Between the cheeks of a robot's wrist fork swings a body that carries the last motor and gearbox. From the crossing of tilt and tool axes: the gearbox's case, with a 166 body and sixteen M8 on a 188 circle, seats 123 mm forward; its 130 mm square motor, with a 95 pilot and four M8 on 145, seats from behind at 62 forward. To one side, at 88, the tilt gearbox drives through a 60 spigot, nine M10 on a 110 circle and three 10 mm pins on 116. Opposite, at 102, a hollow journal with an 80 spigot and five M8 on a 63 circle brings in two cables. The cheeks stand at 109 and 110. A lug on the driving cheek, 92 to 124 from the tilt axis, must stop the swing at 133° either way, 60 mm off the tool axis. Tilt torque peaks at 3,000 Nm; against the lug, the payload adds up to 1,324. Yearly: 1,000.

Four machined interfaces on two crossing axes, with oil on one side of a wall and a motor on the other, call for a cored casting. Ductile iron is chosen for its threads: the nine M10 can be tightened fully and carry about 3,600 Nm by friction. In aluminium their lower torque would not hold the peak by friction.

The three pins add about 1,600 Nm. They share load only if they fit together, so their holes are bored in one set-up with the 60 pilot, within 0.02 mm.

The motor stands in a well 136 mm square, 3 mm clear all round, with windows above and below. A channel leads its cables to the journal's 46 mm opening.

A bar 120 mm wide rises 17 mm above the driving face as the striker, 4 mm clear of the cheek. It is cut back to 95 mm from the tilt axis, so it meets the lug over about 23 mm. Peak torque and payload together press 4,324 / 0.106 = 41 kN on 17 x 23 mm, or 104 MPa.

CAD program (FreeCAD, mm):

```python
"""Tilt housing."""

import math
import FreeCAD as App
import Part
from FreeCAD import Vector

FLANGE_REACH = 200
STOCK = 3  # on the castings' machined faces
PITCH = {3: 0.5, 4: 0.7, 5: 0.8, 6: 1, 8: 1.25, 10: 1.5, 12: 1.75, 16: 2, 20: 2.5}
TAP_DRILL = {3: 2.5, 4: 3.3, 5: 4.2, 6: 5, 8: 6.8, 10: 8.5, 12: 10.2, 16: 14, 20: 17.5}
PLUG, PLUG_PITCH, PLUG_THREAD, PLUG_SPOT = 20, 1.5, 12, 30  # ISO 9974-1: the plug's captive seal lies on a flat spot face
SPOT_DEPTH = 2
DRILL_POINT = 0.3  # of the diameter, at 118 degrees
DOWEL, DOWEL_SUNK = 10, 10  # each of the three pins on the driving face, and its depth in each of the two parts
GAUGE_D = 6  # a pair of reamed holes across an axis takes the pins of the gauge that sets its zero
CENTRE = ((0, 0),)


def point(axis, spot, height):
    u, v = spot
    return Vector(*{"x": (height, u, v), "y": (u, height, v), "z": (u, v, height)}[axis])


def toward(way):
    """The unit vector of a way such as "-y"."""
    return point(way[1], (0, 0), 1 if way[0] == "+" else -1)


def polar(radius, angle, centre=(0, 0)):
    return centre[0] + radius * math.cos(math.radians(angle)), centre[1] + radius * math.sin(math.radians(angle))


def spaced(count, first=0):
    return [first + 360 * k / count for k in range(count)]


def circle_of(diameter, angles, centre=(0, 0)):
    return [polar(diameter / 2, angle, centre) for angle in angles]


def oblong(u0, u1, v0, v1, r):
    """The four corner wheels of a rounded rectangle."""
    return [(u0 + r, v0 + r, r), (u1 - r, v0 + r, r), (u1 - r, v1 - r, r), (u0 + r, v1 - r, r)]


def square(side, r):
    return [(*polar((side / 2 - r) * math.sqrt(2), angle), r) for angle in spaced(4, 45)]


def belt_runs(wheels, grow=0):
    """The straight runs of a belt laid anticlockwise round wheels (u, v, r)."""
    runs = []
    for (u0, v0, r0), (u1, v1, r1) in zip(wheels, [*wheels[1:], wheels[0]]):
        out = math.degrees(math.atan2(v1 - v0, u1 - u0) - math.acos((r0 - r1) / math.hypot(u1 - u0, v1 - v0)))
        runs.append((polar(r0 + grow, out, (u0, v0)), polar(r1 + grow, out, (u1, v1)), out))
    return runs


def belt(axis, wheels, height, grow=0):
    """A wire of lines and arcs round the wheels, grown by so much."""
    runs, edges = belt_runs(wheels, grow), []
    for (u, v, r), (_, arrive, before), (leave, end, after) in zip(wheels, [runs[-1], *runs], runs):
        if r + grow > 1e-6:
            middle = polar(r + grow, before + (after - before) % 360 / 2, (u, v))
            edges.append(Part.Arc(*(point(axis, p, height) for p in (arrive, middle, leave))).toShape())
        edges.append(Part.LineSegment(point(axis, leave, height), point(axis, end, height)).toShape())
    return Part.Wire(edges)


def slab(axis, wheels, start, end):
    """Extrudes an outline from one height to another."""
    return Part.Face(belt(axis, wheels, start)).extrude(toward("+" + axis) * (end - start))


def half_section(profile):
    """The face of a profile of (corner, radius); a radius above 0 rounds that corner."""
    first = last = profile[0][0]
    edges = []
    for (before, _), (corner, r), (after, _) in zip(profile, profile[1:], profile[2:] + profile[:1]):
        if r:
            back, ahead = (before - corner).normalize(), (after - corner).normalize()
            half = back.getAngle(ahead) / 2
            start, end = corner + back * (r / math.tan(half)), corner + ahead * (r / math.tan(half))
            middle = corner + (back + ahead).normalize() * (r / math.sin(half) - r)
            edges.append(Part.LineSegment(last, start).toShape())
            edges.append(Part.Arc(start, middle, end).toShape())
            last = end
        else:
            edges.append(Part.LineSegment(last, corner).toShape())
            last = corner
    edges.append(Part.LineSegment(last, first).toShape())
    return Part.Face(Part.Wire(edges))


def spun(way, profile, spot=(0, 0), face=0):
    """Revolves a profile (radius, height), with rounded corners, about an axis through the spot."""
    origin, along = point(way[1], spot, face), toward(way)
    side = Vector(0, 1, 0) if way[1] == "x" else Vector(-1, 0, 0)  # keeps the seams out of the finished faces
    corners = [(origin + side * c[0] + along * c[1], c[2] if len(c) > 2 else 0) for c in profile]
    return half_section(corners).revolve(origin, along, 360)


def post(axis, spot, d, start, end, d_end=None):
    """A round boss from one height to another."""
    return spun("+" + axis, [(0, start), (d / 2, start), ((d_end or d) / 2, end), (0, end)], spot)


def holes(way, face, spots, d, depth, kind="clear", blind=False, over=0, spot=0):
    """Drilled holes in the face that looks one way. kind: clear, tap, port (for a plug) or ream; a blind hole ends in the drill's point.
    over: metal above the face; spot: diameter of the spot face that takes this metal off."""
    pitch = {"tap": PITCH.get(d), "port": PLUG_PITCH}.get(kind, 0)
    drill = {"clear": d, "tap": TAP_DRILL.get(d), "port": d - PLUG_PITCH, "ream": d - (0.1 if d <= 13 else 0.5)}[kind]
    drilled = depth + blind * (2 if kind == "ream" else 3 * pitch)
    r, core, step = d / 2, drill / 2, drilled if kind == "ream" else depth
    end = [(core, -step), (core, -drilled), (0, -drilled - DRILL_POINT * drill)] if blind else [(0, -step)]
    mouth = [(spot / 2, over), (spot / 2, 0), (r, 0)] if spot else [(r, over)]
    profile = list(dict.fromkeys([(0, over), *mouth, (r, -step), *end]))
    return [spun(way, profile, place, face) for place in spots]


def tapped(way, face, spots, screw, depth, blind=True):
    return holes(way, face, spots, screw, depth, "tap", blind)


def port(way, face, spots):
    """The blind thread of a plug, with its mouth in a flat that is sunk into the cast face."""
    sunk = face - SPOT_DEPTH * (1 if way[0] == "+" else -1)
    return holes(way, sunk, spots, PLUG, PLUG_THREAD + 3, "port", True, SPOT_DEPTH, PLUG_SPOT)


def long_port(way, face, spots, length):
    """The thread of a plug, and the passage behind it."""
    return port(way, face, spots) + holes(way, face, spots, 12, length, blind=True)


def gauge_hole(way, face, spot):
    return holes(way, face, [spot], GAUGE_D, GAUGE_D, "ream", True, over=2)


def faced(way, face, d):
    """A milled round face."""
    return [spun(way, [(0, 0), (d / 2, 0), (d / 2, STOCK), (0, STOCK)], face=face)]


def bored(way, face, d, depth, spots=CENTRE, lead=1):
    """A bore that fits, with a lead-in."""
    profile = [(0, -depth), (d / 2, -depth), (d / 2, -lead), (d / 2 + lead, 0), (0, 0)]
    return [spun(way, profile, spot, face) for spot in spots]


# AC servo motor 130
SMALL_SIDE, SMALL_PILOT, SMALL_SCREW, SMALL_CIRCLE = 130, 95, 8, 145
SMALL_THREAD = 13

SPIGOT = 6
# cycloidal reducer 222 x 80
REDUCER_5_SPIGOT, REDUCER_5_OUT_SCREW = 60, 10
REDUCER_5_OUT_HOLES = circle_of(110, [a + b for a in spaced(3, 60) for b in (-20, 0, 20)])
REDUCER_5_DOWELS = circle_of(116, (0, 115, 245))  # its screws carry 3,600 Nm by friction, and its three pins 1,600 more
# cycloidal reducer 204 x 70
REDUCER_6_LENGTH, REDUCER_6_BODY, REDUCER_6_FLANGE_BACK, REDUCER_6_CASE_SCREW = 70, 166, -42, 8
REDUCER_6_CASE_HOLES = circle_of(188, spaced(16, 11.25))
HUB_5 = 88  # y of the tilt housing's face on reducer 5
RING_5_BACK = 109
TILT_BEARING = (80, 125, 22)
STRIKER_5_HALF = 60
STRIKER_5_TOP = RING_5_BACK - 4
TOOL_FLANGE_T = 35
HUB_6 = TOOL_FLANGE_T - FLANGE_REACH
RING_6, FLOOR_6, MOTOR_6_X = HUB_6 - REDUCER_6_FLANGE_BACK, HUB_6 + REDUCER_6_LENGTH + 2, -62
TILT_BOSS, TILT_BOSS_FACE = (-79, 0), -107
TILT_LUG, TILT_LUG_FACE = (-68, -98), RING_6 + 4
TILT_NEAR, JOURNAL_BORE, JOURNAL_SCREWS = -106, 46, circle_of(63, spaced(6)[1:])


def tilt_body():
    housing = spun("+x", [(0, RING_6 - STOCK), (104, RING_6 - STOCK), (104, -78, 8), (99, -70, 8), (98, 42, 6), (0, 42)])
    striker = oblong(RING_6 + 2, -86, -STRIKER_5_HALF, STRIKER_5_HALF, 3)
    housing = housing.fuse(Part.makeLoft([belt("y", striker, 2 * HUB_5 - STRIKER_5_TOP, 0.6), belt("y", striker, STRIKER_5_TOP, -0.6)], True, True))
    housing = housing.cut(slab("z", [(-95, HUB_5 + STOCK, 0), (100, HUB_5 + STOCK, 0), (100, 120, 0), (-97, 120, 0)], -120, 120))
    housing = housing.fuse(post("y", (0, 0), 155, 0, HUB_5 + STOCK, 151))
    housing = housing.fuse(post("y", (0, 0), 116, -70, TILT_NEAR - STOCK, 104))
    housing = housing.fuse(post("z", TILT_BOSS, 34, -85, TILT_BOSS_FACE))
    housing = housing.fuse(slab("x", [(*TILT_LUG, 17), (0.8 * TILT_LUG[0], 0.8 * TILT_LUG[1], 18)], TILT_LUG_FACE, -80))
    return housing.removeSplitter()


def tilt_room():
    room = slab("x", square(136, 20), MOTOR_6_X - STOCK, 90)
    room = room.cut(slab("x", square(SMALL_SIDE - 10, 12), MOTOR_6_X - STOCK - 1, MOTOR_6_X + STOCK))
    body, pilot = REDUCER_6_BODY / 2 - STOCK, SMALL_PILOT / 2 - STOCK
    room = room.fuse(spun("+x", [(0, RING_6 - STOCK), (body, RING_6 - STOCK), (body, FLOOR_6), (64, FLOOR_6 + 4), (56, -77), (28, -77), (28, MOTOR_6_X - STOCK),
                                 (pilot, MOTOR_6_X - STOCK), (pilot, MOTOR_6_X + STOCK + 1), (0, MOTOR_6_X + STOCK + 1)]))
    room = room.fuse(slab("z", oblong(-14, 140, -50, 50, 46), -110, 110))  # the windows over motor 6
    room = room.fuse(slab("y", oblong(-18, 90, -18, 18, 16), -60, -92))  # the cables' channel
    room = room.fuse(post("y", (0, 0), JOURNAL_BORE, -60, TILT_NEAR - STOCK))
    return room.removeSplitter()


TILT_FRONT = faced("-x", RING_6, 212) + bored("-x", RING_6, REDUCER_6_BODY, FLOOR_6 - RING_6 - 2)
TILT_REAR = [slab("x", square(SMALL_SIDE - 8, 13), MOTOR_6_X, MOTOR_6_X + STOCK), *bored("+x", MOTOR_6_X, SMALL_PILOT, 6)]
TILT_DOWELS = bored("+y", HUB_5, DOWEL, DOWEL_SUNK + 0.5, REDUCER_5_DOWELS, lead=0.5)  # three pins share the torque, so these are bored in one set-up with the pilot
TILT_GEAR_SIDE = faced("+y", HUB_5, 156) + bored("+y", HUB_5, REDUCER_5_SPIGOT, SPIGOT + 1) + TILT_DOWELS
TILT_CABLE_SIDE = faced("-y", TILT_NEAR, 110) + bored("-y", TILT_NEAR, TILT_BEARING[0], 4)
TILT_PORT = long_port("-z", TILT_BOSS_FACE, [TILT_BOSS], 56)
TILT_SPARE_PORT = port("-x", TILT_LUG_FACE, [TILT_LUG])  # blind
TILT_HOLES = [
    *TILT_SPARE_PORT,
    *gauge_hole("-z", -54, (0, -96)),
    *gauge_hole("-z", -104, (RING_6 + 12, 0)),
    *tapped("-x", RING_6, REDUCER_6_CASE_HOLES, REDUCER_6_CASE_SCREW, 18),
    *tapped("+x", MOTOR_6_X, circle_of(SMALL_CIRCLE, spaced(4, 45)), SMALL_SCREW, SMALL_THREAD),
    *tapped("+y", HUB_5, REDUCER_5_OUT_HOLES, REDUCER_5_OUT_SCREW, 24, False),
    *tapped("-y", TILT_NEAR + 4, JOURNAL_SCREWS, 8, 15),
]
body = tilt_body()
room = tilt_room()
features = [*TILT_FRONT, *TILT_REAR, *TILT_GEAR_SIDE, *TILT_CABLE_SIDE, *TILT_HOLES, *TILT_PORT]

result = body.cut(room).cut(features).removeSplitter()
Part.show(result)
```
